- A bright strip on a mower's right flank. It makes the machine easy to see and closes the gap between hood and shell.
- Datum: ground under the rear axle; x left, y rearward, z up, in mm.
- Hood: its lower edge climbs along the flank from (−223, −328, 176) through (−214, −234, 260) to (−219, −39, 276).
- Shell: the panel behind the gap stands at x −189 to −210. It has 3.3 mm holes at (y, z) = (−281, 219), (−217, 247) and (−142, 255), reached from inside the shell.
- Moves with shell and hood.
- Brushed by hedges, hosed, in full sun for years; the colour must last.
- No fixings may show.
- 5,000 a year.

Colour that must last in the sun points to ASA, dyed through, so a scratch doesn't show another colour. The strip curves in all directions, so it is moulded, and drawn sideways, because its visible face looks to the flank.

The band is 3 mm thick measured sideways, or about 2.7 mm square to its face, and follows the hood's edge over 289 mm of the mower's length. It is 33 mm wide at the front and narrows to 7 mm at the rear, where hood and shell come together. From its lower edge a flange turns in toward the shell's panel. It is about 2 mm thick, and about 1.5 mm where it rounds the bend at the front. It stiffens the band and closes the gap but for a slit of about 1 mm, which widens to about 2.5 mm at the rear end.

Three bosses, 5.8 mm across, stand on the back opposite the panel's holes, and end on the panel's skin. Screws come from inside the shell into their 2.3 mm cored holes, so the outside stays plain. The corner between band and flange has a 1.5 mm radius.

The model, in FreeCAD:

```python
"""Right trim."""

import math
import FreeCAD as App
import Part
from FreeCAD import Vector

SIDES = (1, -1)
ROOT = 1.5
SHELL_WALL = 3.5
SKIRT_Z = 61
DECK_Z, DECK_RISE = 280, 0.055  # the shell's top, under the hood: height over the axle, and slope
SHELL_ROWS = [
    [(0, -546), (0, -544, 107), (0, -529, 117), (0, -522, 183), (0, -508, 208), (0, -505, 242), (0, -498)],
    [(70, -544), (70, -542, 107), (68, -526, 117), (66, -518, 182), (64, -505, 207), (63, -502, 241), (61, -495)],
    [(135, -538), (134, -536, 107), (131, -520, 118), (127, -509, 178), (121, -494, 200), (118, -491, 230), (110, -482)],
    [(191, -524), (190, -522, 110), (182, -505, 120), (174, -492, 173), (163, -477, 190), (160, -473, 208), (136, -463)],
    [(233, -498), (231, -496, 112), (217, -482, 122), (205, -468, 169), (188, -457, 181), (184, -454, 195), (150, -444)],
    [(255, -466), (253, -465, 112), (237, -454, 122), (222, -443, 167), (202, -436, 177), (198, -433, 192), (160, -423)],
    [(264, -422), (262, -422, 112), (245, -416, 123), (230, -410, 165), (209, -404, 174), (204, -403, 191), (171, -395)],
    [(267, -372), (265, -372, 112), (248, -368, 124), (233, -366, 164), (212, -364, 172), (206, -364, 191), (180, -360)],
    [(268, -324), (266, -322, 112), (250, -317, 125), (235, -326, 164), (213, -329, 171), (203, -329, 191), (186, -329)],
    [(269, -292), (266, -292, 112), (200, -287, 150), (199, -291, 162), (198, -294, 174), (196, -294, 194), (189, -294)],
    [(270, -242), (266, -242, 114), (198, -242, 151), (189, -242)],
    [(271, -187), (265, -187, 117), (198, -188, 153), (189, -188)],
    [(271, -155), (263, -155, 128), (197, -166, 165), (189, -166)],
    [(271, -128), (261, -131, 155), (194, -143, 199), (189, -143)],
    [(271, -106), (257, -109, 192), (192, -120, 231), (188, -120)],
    [(271, -83), (253, -85, 222), (192, -99, 247), (184, -99)],
    [(270, -55), (250, -56, 240), (200, -67, 261), (178, -67)],
    [(269, -23), (248, -23, 248), (210, -32, 270), (180, -32)],
    [(267, 15), (246, 15, 248), (213, 10, 275), (183, 10)],
    [(266, 62), (246, 60, 248), (212, 55, 276), (183, 50)],
    [(256, 106), (238, 98, 248), (205, 88, 276), (177, 77)],
    [(218, 132), (207, 125, 248), (184, 112, 276), (162, 93)],
    [(164, 154), (160, 148, 248), (145, 133, 276), (130, 104)],
    [(81, 165), (80, 159, 248), (75, 143, 276), (68, 112)],
    [(0, 167), (0, 161, 248), (0, 145, 276), (0, 114)],
]
SHELL_BLENDS = (0, 4, 4, 6, 3, 2, 0)  # how far each crease is rounded
TRIM_ROWS = [
    [(223, -328, 176), (211, -295, 176), (199, -295, 176)], [(222.5, -312, 198), (209, -281, 200), (195.5, -281, 200)],
    [(220.5, -295, 222), (206, -263, 220), (193.5, -263, 220)], [(217, -277, 242), (204, -252, 227), (193, -252, 227)],
    [(214.5, -257, 254), (203, -240, 232), (192.5, -240, 232)], [(214, -234, 260), (203, -215, 237), (192.5, -215, 237)],
    [(215.5, -187, 266), (204, -172, 241), (192, -172, 241)], [(216.5, -139, 271), (205, -133, 244), (192, -133, 244)],
    [(217.5, -100, 273), (207, -100, 248), (194, -100, 248)], [(218, -68, 275), (213, -68, 261), (203.5, -68, 261)],
    [(219, -39, 276), (218, -39, 269), (213.5, -39, 269)],
]
TRIM_WALL, TRIM_FLANGE = 3, 2.2
TRIM_SCREWS = [(-281, 219), (-217, 247), (-142, 255)]  # y, z
SMALL_PILOT = 2.3
SMALL_BOSS = 5.8


def lean(height, degrees):
    return abs(height) * math.tan(math.radians(degrees))


def peg(d, root, tip, y, z, degrees):
    """A drafted boss or core pin along x, d across at its tip."""
    along = Vector(math.copysign(1, tip - root), 0, 0)
    return Part.makeCone(d / 2 + lean(tip - root, degrees), d / 2, abs(tip - root), Vector(root, y, z), along)


def glide(knots, rows, t):
    """The row at t, on smooth curves through the given rows that never overshoot them."""
    k = max(0, min(sum(t >= knot for knot in knots) - 1, len(knots) - 2))

    def slope(i, j):
        spans = [(knots[n + 1] - knots[n], (rows[n + 1][j] - rows[n][j]) / (knots[n + 1] - knots[n])) for n in (i - 1, i) if 0 <= n < len(knots) - 1]
        (h, p), (g, q) = spans[0], spans[-1]
        return 3 * (h + g) / ((2 * g + h) / p + (g + 2 * h) / q) if p * q > 0 else 0

    h = knots[k + 1] - knots[k]
    u = (t - knots[k]) / h
    return [(1 + 2 * u) * (1 - u) ** 2 * a + u * (1 - u) ** 2 * h * slope(k, j) + u * u * (3 - 2 * u) * b + u * u * (u - 1) * h * slope(k + 1, j) for j, (a, b) in enumerate(zip(rows[k], rows[k + 1]))]


def stations(rows, between, round_trip=True):
    """Rows of points, filled in with further rows, and how far along each lies. A round trip meets its mirror image smoothly."""
    rows = [[Vector(p) for p in row] for row in rows]
    if round_trip:
        rows = [[Vector(-p.x, p.y, p.z) for p in rows[1]], *rows, [Vector(-p.x, p.y, p.z) for p in rows[-2]]]
    knots = [0.0]
    for a, b in zip(rows, rows[1:]):
        knots.append(knots[-1] + sum((q - p).Length for p, q in zip(a, b)) / len(a))
    own = knots[1:-1] if round_trip else knots
    runs = [a + (b - a) * k / between for a, b in zip(own, own[1:]) for k in range(between)] + own[-1:]
    coordinates = [[c for p in row for c in (p.x, p.y, p.z)] for row in rows]
    flat = [glide(knots, coordinates, t) for t in runs]
    return runs, [[Vector(*row[k:k + 3]) for k in range(0, len(row), 3)] for row in flat]


def sunk(net, wall):
    """The net of points a wall's thickness further in, mitred at its creases."""
    wide = [[Vector(-p.x, p.y, p.z) for p in net[1]], *net, [Vector(-p.x, p.y, p.z) for p in net[-2]]]
    inner = []
    for before, row, after in zip(wide, net, wide[2:]):
        inner.append([])
        for k, p in enumerate(row):
            along = (after[k] - p).normalize() + (p - before[k]).normalize()
            normals = [along.cross(row[n + 1] - row[n]).normalize() for n in (k - 1, k) if 0 <= n < len(row) - 1]
            inner[-1].append(p - (normals[0] + normals[-1]) * (wall / (1 + normals[0].dot(normals[-1]))))
    return inner


def spline(points, runs, **tangents):
    """A wire that runs smoothly through the points."""
    curve = Part.BSplineCurve()
    curve.interpolate(Points=list(points), Parameters=list(runs), **tangents)
    return Part.Wire([curve.toShape()])


def outward(shell):
    """The solid inside a closed shell, with its faces turned outward."""
    if shell.Volume < 0:
        faces = shell.Faces
        for face in faces:
            face.reverse()
        shell = Part.Shell(faces)
    return Part.makeSolid(shell)


def enclosed(faces):
    """The solid inside the faces."""
    skin = Part.makeCompound(faces)
    skin.sewShape()
    return outward(skin.Shells[0])


def sculpted(runs, net, blends):
    """The solid inside a net of stations and its mirror image, with flat ends. blends: how far each crease is rounded, 0 where the wall runs on smoothly."""
    rings, cuts = [], [0]
    for k, blend in enumerate(blends):
        if not blend:
            rings.append([row[k] for row in net])
            continue
        arcs = []
        for row in net:
            back, on = row[k - 1] - row[k], row[k + 1] - row[k]
            size = 1 / (blend ** -4 + (0.42 * back.Length) ** -4 + (0.42 * on.Length) ** -4) ** 0.25
            back, on = back.normalize() * size, on.normalize() * size
            arcs.append((row[k] + back, row[k] + (back + on) / 4, row[k] + on))
        cuts += [len(rings), len(rings) + 2]
        rings += zip(*arcs)
    cuts.append(len(rings) - 1)
    faces, ends = [], []
    for s in SIDES:
        curves = [
            spline(
                [Vector(s * p.x, p.y, p.z) for p in ring],
                runs,
                InitialTangent=Vector(s * ring[1].x / (runs[1] - runs[0]), 0, 0),
                FinalTangent=Vector(-s * ring[-2].x / (runs[-1] - runs[-2]), 0, 0),
            )
            for ring in rings
        ]
        faces += [Part.makeLoft(curves[a:b + 1], False, b - a == 1, False, 8).Faces[0] for a, b in zip(cuts, cuts[1:])]
        ends.append((curves[0].Edges[0], curves[-1].Edges[0]))
    return enclosed(faces + [Part.Face(Part.Wire(list(pair))) for pair in zip(*ends)])


def pilot(d, mouth, end, y, z):
    """The cored hole for a thread-forming screw, d across at its mouth."""
    return peg(d - 2 * lean(end - mouth, 0.6), mouth, end, y, z, 0.6)


def deck_z(y):
    return DECK_Z + DECK_RISE * y


def shell_net():
    rows = []
    for hem, *creases, edge in SHELL_ROWS:
        foot, edge = Vector(*creases[-1]), Vector(*edge, deck_z(edge[1]))
        rows.append([(*hem, SKIRT_Z - 6), *creases, *(foot + (edge - foot) * (k / 4) for k in (1, 2, 3) if len(creases) == 2), edge])
    return stations(rows, 2)


def shell_body(wall=0.0):
    runs, net = shell_net()
    net = sunk(net, wall)
    for row in net:
        row[0] = row[0] + (row[1] - row[0]) * ((SKIRT_Z - 6 - wall - row[0].z) / (row[1].z - row[0].z))
        row[-1] = Vector(row[-1].x, row[-1].y, deck_z(row[-1].y) - wall)
        for k in (4, 3, 2):
            if row[k + 1].z > row[k + 2].z - 0.4:
                row[k + 1] = Vector(row[k + 1].x, row[k + 1].y, row[k + 2].z - 0.4)
    return sculpted(runs, net, SHELL_BLENDS)


def reach(body, y, z):
    """How far out along x the body reaches at y and z."""
    line = Part.makeLine(Vector(0, y, z), Vector(400, y, z))
    return max(v.X for v in line.common(body).Vertexes)


def trim_seats():
    """The flats inside the left panel that the trim's screws bear on."""
    inside = shell_body(SHELL_WALL)
    return [(round(reach(inside, y, z + 6), 1), y, z) for y, z in TRIM_SCREWS]


def trim_stations():
    """At each station: the edge along the hood, the lower edge, the flange's foot, and a step of 1 across the band."""
    runs, net = stations(TRIM_ROWS, 3, round_trip=False)
    return runs, [(a, b, foot, (b - a) / math.hypot(b.y - a.y, b.z - a.z)) for a, b, foot in net]


def swept(runs, sections):
    """The solid whose edges run smoothly through the corners of flat sections."""
    curves = [spline(points, runs) for points in zip(*sections)]
    faces = [Part.makeLoft([a, b], False, True).Faces[0] for a, b in zip(curves, curves[1:] + curves[:1])]
    return enclosed(faces + [Part.Face(Part.makePolygon([*sections[end], sections[end][0]])) for end in (0, -1)])


def make_left_trim():
    (runs, rows), back = trim_stations(), Vector(-TRIM_WALL, 0, 0)
    behind = swept(runs, [(a + back / 3, b + back / 3, b + back * 12, a + back * 12) for a, b, _, _ in rows])
    sections = [(a, b, foot + Vector(0, step.y, step.z) * 0.3, foot + Vector(0, step.y, step.z) * (0.3 - TRIM_FLANGE), b - step * TRIM_FLANGE + back, a + back) for a, b, foot, step in rows]
    trim = swept(runs, sections)
    # the long inside corner between band and flange
    corner = sections[0][4]
    inside_corner = [e for e in trim.Edges if e.Length > 100 and any((v.Point - corner).Length < 0.01 for v in e.Vertexes)]
    trim = outward(trim.makeFillet(ROOT, inside_corner).Shells[0])
    shell = shell_body()
    for x, y, z in trim_seats():
        face = reach(behind, y, z)
        boss = peg(SMALL_BOSS, 225, x, y, z, 0.6).common(behind).cut(shell)
        trim = trim.fuse(boss).removeSplitter()
        trim = trim.cut(pilot(SMALL_PILOT, x, round(face) - TRIM_WALL, y, z))
    return trim


result = make_left_trim().mirror(Vector(0, 0, 0), Vector(1, 0, 0))
Part.show(result)
```
